Inside a closed steel can of 95.6 mm bore, a tractor's suspension spring has to pull on a 19.05 mm rod. Design the piece that sits on the rod and takes the spring's thrust. The coil is 88 mm outside and 60 mm inside, and its force is 4.5 kN at rest and 10 kN at most, when solid. The piece travels along the can with the rod at every bump and should keep the rod's inner end central. Damp gets in, and the can is welded shut for life. Yearly need: 300.

The spring pushes well outside the rod, so this disc has to be stiff in bending. The load acts at a mean radius of 37 mm and the rod holds the disc at 9.5 mm. At 10 kN that makes 10,000 / π × 27.5 = 88 Nm across a diameter. In 9.53 mm plate the average stress is about 76 MPa, which S235 carries.

The outside is 95.0 mm. That leaves 0.3 mm all round in the can, so the disc guides the rod's end without jamming. The 19.3 mm hole slips over the rod for welding.

Laser cutting gives both diameters in one pass. Zinc goes on after welding, because it is thinner than paint on a sliding rim, and nobody can reach the disc again.

CAD program (CadQuery, mm):

```python
"""Spring piston."""

import cadquery as cq

HEAVY = 9.53
WALL = 3
CAN_D = 101.6
ROD_D = 19.05

d = CAN_D - 2 * WALL - 0.6
length = HEAVY
bore = ROD_D + 0.25

result = cq.Workplane("XY").circle(d / 2).circle(bore / 2).extrude(length)
```
